Control panel in the roof of a robotic mower. Datum: ground between the wheels; y rear, z up, mm.

- Roof opening: 216.8 × 62.8, corner radius 14.4, centred on y 189. The roof is crowned, about z 281 at the middle; its surface data are supplied.
- The shell offers bosses ending at z 265, for 2.9 mm screws from below, at (±70, 153) and (±55, 225).
- Four rubber keys come up through the panel, centred on y 189: 22 × 34 at x ±63 and 15 × 44 at x ±91, corner radius 5. They share a mat whose 1.2 mm sheet lies on the circuit board.
- Circuit board: 206 × 55, top at z 268, six 2.9 mm screws from below at x 0 and ±72, y 167 and 211.
- Sun, rain and firm presses with a thumb. No screws may show. 20,000 a year.

Full sun on a visible face calls for ASA. The strip is one moulding, 216 × 62 mm, with a top 2.5 mm thick that follows the roof's crown and stands 0.8 mm proud of it, so the small gap to the shell looks intended.

Each key has about 1 to 1.5 mm of clearance. A collar with a 1.8 mm wall runs down round it to z 269, while the mat's sheet reaches z 269.2. The collars therefore squeeze the rubber by 0.2 mm, which slows rain that runs in past the keys. They also guide a key that is pressed off centre.

Six bosses come down to the board at z 268, with cored holes 8.4 mm deep. They pass the load of a thumb from the board into the strip. The visible face sets the depth of the holes: over the two rear outer bosses, at x ±72 and y 211, it lies at about z 278.2. Holes 9.6 mm deep would end at z 277.6, and the 0.6 mm of skin left there would show and might break through. At 8.4 mm they end at z 276.4, which leaves 1.8 mm; a 9.5 mm screw through the 1.6 mm board reaches only 7.9 mm into them.

Four ears reach out under the shell's bosses, front and rear. Their screws go in from below and stay hidden.

The model, in build123d:

```python
"""Top strip."""

import math
from functools import cache
from build123d import *

THIN = 2.5
DRAFT = 1
PILOT_3 = 2.3
CLEAR_3 = 3.4
ROOF = [(-270, 257, 5), (-175, 274, 5), (-80, 286, 5), (15, 291, 4), (110, 287, 3), (205, 279, 2), (300, 270, 2)]  # y, height, crown over 100
STRIP_W, STRIP_L, STRIP_Y, STRIP_R, STRIP_PROUD = 216, 62, 189, 14, 0.8
STRIP_EARS = [(side * x, STRIP_Y + end * (STRIP_L / 2 + 5)) for end, x in ((-1, 70), (1, 55)) for side in (1, -1)]
STRIP_EAR_Z, KEYPAD_Z = 265, 268
KEYS = [(side * x, w, l) for side in (1, -1) for x, w, l in ((63, 22, 34), (91, 15, 44))]  # x, width, length
KEYPAD_SCREWS = [(x, end * 22) for x in (-72, 0, 72) for end in (1, -1)]


def shifted(spots, x=0, y=0):
    return [(u + x, v + y) for u, v in spots]


def rounded(w, l, r, x=0, y=0):
    with BuildSketch() as sketch:
        with Locations((x, y)):
            RectangleRounded(w, l, r) if r else Rectangle(w, l)
    return sketch.sketch


def circles(spots, d):
    with BuildSketch() as sketch:
        with Locations(*spots):
            Circle(d / 2)
    return sketch.sketch


def prism(sketch, z0, z1, draft=0, plane=Plane.XY):
    """The sketch stands at z0 and runs to z1, narrowing by the draft."""
    solids = []
    for face in sketch.faces():
        face = face if face.normal_at().Z > 0 else -face
        solid = Solid.extrude_taper(face, (0, 0, abs(z1 - z0)), draft) if draft else Solid.extrude(face, (0, 0, abs(z1 - z0)))
        solids.append((solid if z1 > z0 else solid.mirror(Plane.XY)).moved(plane.location * Pos(0, 0, z0)))
    return solids[0] if len(solids) == 1 else Compound(solids)


def pad(sketch, z0, z1, draft=0, plane=Plane.XY, edge=0, mode=Mode.ADD):
    """Extrudes with draft; edge rounds the far end."""
    solid = prism(sketch, z0, z1, draft, plane)
    if edge:
        ends = [s.faces().sort_by(Axis(plane.origin, plane.z_dir))[-1 if z1 > z0 else 0] for s in solid.solids()]
        solid = Compound([s.fillet(edge, end.edges()) for s, end in zip(solid.solids(), ends)])
    add(solid.solids(), mode=mode)


def pocket(sketch, z0, z1, draft=0, plane=Plane.XY, edge=0):
    pad(sketch, z0, z1, draft, plane, edge, Mode.SUBTRACT)


def pilots(spots, d, z0, z1, plane=Plane.XY):
    """Cored holes for thread-forming screws: drafted from z0, and d across at half their depth."""
    pocket(circles(spots, d + 0.01 * abs(z1 - z0)), z0, z1, 0.6, plane)


@cache
def roof(inset):
    """All that lies under the crowned roof."""
    arcs = [Edge.make_three_point_arc((-200, y, z - inset - 4 * crown), (0, y, z - inset), (200, y, z - inset - 4 * crown)) for y, z, crown in ROOF]
    return Solid.make_loft([Wire([a, *Wire.make_polygon([a @ 1, (200, (a @ 0).Y, 30), (-200, (a @ 0).Y, 30), a @ 0], close=False).edges()]) for a in arcs])


def strip_outline(more=0):
    return rounded(STRIP_W + 2 * more, STRIP_L + 2 * more, STRIP_R + more, y=STRIP_Y)


def key_outlines(more=0):
    return Sketch([rounded(w + 2 * more, l + 2 * more, 5 + more, x, STRIP_Y).face() for x, w, l in KEYS])


with BuildPart() as strip:
    pad(strip_outline(), STRIP_EAR_Z - THIN, 295, 0.6)
    add(roof(-STRIP_PROUD), mode=Mode.INTERSECT)
    with BuildPart(mode=Mode.SUBTRACT):  # the hollow, round the key collars and the board's bosses
        pad(strip_outline(-2.2), STRIP_EAR_Z - THIN, 294, 0.6)
        add(roof(THIN - STRIP_PROUD), mode=Mode.INTERSECT)
        pocket(key_outlines(3), 294, KEYPAD_Z + 1, 0.6)
        pocket(circles(shifted(KEYPAD_SCREWS, y=STRIP_Y), 7), 294, KEYPAD_Z, 0.6)
    for x, y in STRIP_EARS:
        pad(rounded(10, 10.5, 2, x, y - math.copysign(1, y - STRIP_Y)), STRIP_EAR_Z - THIN, STRIP_EAR_Z, DRAFT)
    pocket(key_outlines(1.2), 294, KEYPAD_Z, 0.6)
    pocket(circles(STRIP_EARS, CLEAR_3), STRIP_EAR_Z - THIN, STRIP_EAR_Z)
    pilots(shifted(KEYPAD_SCREWS, y=STRIP_Y), PILOT_3, KEYPAD_Z, KEYPAD_Z + 8.4)  # leaves 1.8 of skin over the rear outer bosses

result = strip.part
```
